This is the lowest plate of a drone: the batteries lie on it and the craft lands on it. Two packs, together 150 mm long, 100 mm wide and 1.5 kg, rest on its middle and are held by a 20 mm wide strap that passes under it. Four round posts, 8 mm thick and tapped M3, rise at x = ±56, y = ±61 from the centre and carry everything above. A printed foot is glued round each leg, its middle 17 mm inward of the centre of the leg's rounded end. Its sole holds the plate 4.5 mm off the ground, to keep the strap, 1.2 mm thick, clear of it. The craft weighs 7.9 kg and may land at twice its weight, 39 N on each of four feet. For stability the feet should stand at least 180 mm apart lengthwise and 200 mm across. Expect grass and gravel, and 60 a year.

One flat plate can be tray and landing gear at once if legs grow out of its corners. I rout it in one piece from 3 mm carbon-fibre laminate with fibres in four directions, using diamond-coated cutters and dust extraction, because the dust is abrasive and conducts.

The tray is 166 mm long, enough for the packs. The legs are 21 mm wide, run outward at 49 degrees, and put the feet 202 mm apart lengthwise and 228 mm across. A leg is weakest 41 mm from the middle of its foot, where it has widened to 23 mm: 39 N x 41 mm over 23 x 3² / 6 mm³ gives 46 MPa. Large arcs, 90 mm between the legs and 20 mm at the ends, spread the stress from there on. A landing on one foot remains the risk.

The legs must be stiff enough to keep the strap off the ground, and that decides the material. From foot to post a leg is 70 mm long and on average about 33 mm wide, which gives 33 x 3³ / 12 = 74 mm⁴. Phenolic laminate has about 7 GPa, so 39 N would bend the leg 39 x 70³ / (3 x 7000 x 74) = 8.6 mm, and the standing craft would bend it 4.3 mm; on 4.5 mm soles the strap has only 3.3 mm beneath it and would wear on the gravel. The carbon-fibre laminate has about 45 GPa, and in it 39 N bends a leg 1.3 mm.

The tray bows as well, because the feet stand 53 mm outside the posts across and 45 mm lengthwise. Across, it is a beam of 166 x 3³ / 12 = 374 mm⁴ on posts 122 mm apart, and two feet a side lower its middle by 2 x 39 x 53 x 122 x (122 / 4 + 53) / (2 x 45000 x 374) = 1.3 mm. Lengthwise, the same sum gives 1.1 mm. With the legs that makes 3.7 mm, still more than 3.3 mm, so I ask the foot's designer for soles of 8 mm in place of 4.5 mm. The strap then keeps 8 - 1.2 - 3.7 = 3.1 mm beneath it on landing, and 4.9 mm when the craft stands.

The strap's two slots are 44 mm long, so it can move to suit the packs' balance. Their lower edges have 0.8 mm chamfers, because the strap turns there under load. The post screws are countersunk from below and catch on nothing.

The model, in build123d:

```python
"""Cage floor."""

from math import atan2, cos, degrees, radians, sin, tan
from build123d import *

M3_CLEAR = 3.2
M3_SINK = 6.8
PLATE = 3  # carbon-fibre laminate, fibres in four directions
POST_X = 56
POST_Y = 61
CAGE_X, CAGE_WAIST, CAGE_ARCH, CAGE_BLEND = 83, 63, 90, 20
TOE_X, TOE_Y, LEG_W, LEG_ANGLE, LEG_L = 112, 127, 21, 49, 100
STRAP_Y = 54.5
STRAP_SLOT_L = 44
STRAP_SLOT_W = 4
STRAP_EDGE = 0.8  # chamfer where the strap turns under the floor


def four(x, y):
    return [(sx * x, sy * y) for sx in (-1, 1) for sy in (-1, 1)]


POSTS = four(POST_X, POST_Y)


def leg_places(back):
    """On each leg of the cage floor, so far behind the middle of its toe, x along the leg."""
    x, y = TOE_X - back * cos(radians(LEG_ANGLE)), TOE_Y - back * sin(radians(LEG_ANGLE))
    return [Location((sx * x, sy * y), degrees(atan2(sy * tan(radians(LEG_ANGLE)), sx))) for sx, sy in four(1, 1)]


with BuildPart() as floor:
    with BuildSketch() as outline:
        Rectangle(2 * CAGE_X, 2 * CAGE_WAIST)
        with Locations(leg_places(LEG_L / 2)):
            SlotCenterToCenter(LEG_L, LEG_W)
        with Locations(four(CAGE_X - LEG_W / 2, CAGE_WAIST)):  # the straight ends run on into the legs
            Rectangle(LEG_W, 1.5 * LEG_W)
        fillet([v for v in outline.vertices() if abs(abs(v.Y) - CAGE_WAIST) < 0.01], CAGE_ARCH)
        fillet([v for v in outline.vertices() if abs(abs(v.X) - CAGE_X) < 0.01 and abs(v.Y) > CAGE_WAIST], CAGE_BLEND)
        with Locations((0, -STRAP_Y), (0, STRAP_Y)):
            SlotOverall(STRAP_SLOT_L, STRAP_SLOT_W, mode=Mode.SUBTRACT)
    extrude(amount=PLATE)
    chamfer([edge for slot in floor.faces().sort_by(Axis.Z)[0].inner_wires() for edge in slot.edges()], STRAP_EDGE)
    with Locations([Location((x, y, 0), (180, 0, 0)) for x, y in POSTS]):
        CounterSinkHole(M3_CLEAR / 2, M3_SINK / 2, counter_sink_angle=90)

result = floor.part
```
